The feed lever of a bench drill is a rod that passes into the end of a cross shaft. This part dresses that joint and keeps the shaft in place endwise. Datum: the end face of the shaft's bearing boss.

- Boss: 18 mm across, standing 6 mm out from the head's side.
- Shaft: 11.96 mm across, projecting 13 mm from the datum.
- Lever rod: 7.5 mm across, square to the shaft, its axis 6.5 mm from the datum. It is pressed into the shaft and carries the hand's pull itself; it leaves on one side only.
- The shaft may move inward by no more than 0.5 mm before this part stops it on the boss, and must turn freely.
- Hands brush it constantly: no sharp edges, no shaft end showing, chips kept off the bearing.
- 8,000 a year.

Since the rod is pressed into the shaft, it can hold the hub as well: the rod passes through a 7.55 mm hole in the hub's wall and no other fastener is needed.

The inner end has a recess, 19 mm across and 5.25 mm deep, that reaches over the boss. Its floor stands 0.25 mm off the boss's face. That is the shaft's inward play, and the overlap shields the bearing from chips. The rim stands 1 mm clear of the head's side, and 0.75 mm when that play is taken up.

Beyond the recess, a 12 mm bore takes the shaft. It is blind, 18.4 mm deep from the rim, and a 1.6 mm end wall hides the shaft. Between recess and rod hole 2.5 mm of metal remains.

The load is light, so aluminium 6061 will do. The hub is turned and bored in one chucking, so the recess runs true to the bore, then cross-drilled in a jig and tumbled to take off the edges. Outside it tapers from 24.5 mm to under 20 mm over its 20 mm length.

The model, in CadQuery:

```python
"""Hub. z = 0 is its rim, 5 mm inward of the boss's end face; z points away from the head.

FEED_BOSS_Y, LEVER_Y and HUB_Y count from the head's middle plane, 43.5 mm inward of that face.
"""

import cadquery as cq

FEED_D = 12
FEED_BOSS_Y = 43.5
LEVER_D = 7.5
LEVER_Y = 50
HUB_Y, HUB_L, HUB_D, HUB_TIP_D = 38.5, 20, 24.5, 19.5
END_PLAY = 0.25


def turned(outline):
    """A solid of revolution about z from (diameter, z) corners."""
    points = [(0, outline[0][1]), *[(d / 2, z) for d, z in outline if d], (0, outline[-1][1])]
    return cq.Workplane("XZ").polyline(points).close().revolve(360, (0, 0, 0), (0, 1, 0))


HUB = [(HUB_D, 0), (HUB_D, 2), (HUB_TIP_D + 0.15, HUB_L - 0.5), (HUB_TIP_D - 0.85, HUB_L)]
HUB_RECESS_D, HUB_RECESS, HUB_BORE = 19, FEED_BOSS_Y - HUB_Y + END_PLAY, 18.4

lever_hole = (
    cq.Workplane("YZ", origin=(0, 0, LEVER_Y - HUB_Y))
    .circle((LEVER_D + 0.05) / 2)
    .extrude(15)
)

hub = (
    turned(HUB)
    .faces("<Z")
    .workplane(origin=(0, 0, 0))
    .cboreHole(FEED_D, HUB_RECESS_D, HUB_RECESS, HUB_BORE)
    .cut(lever_hole)
)

result = hub
```
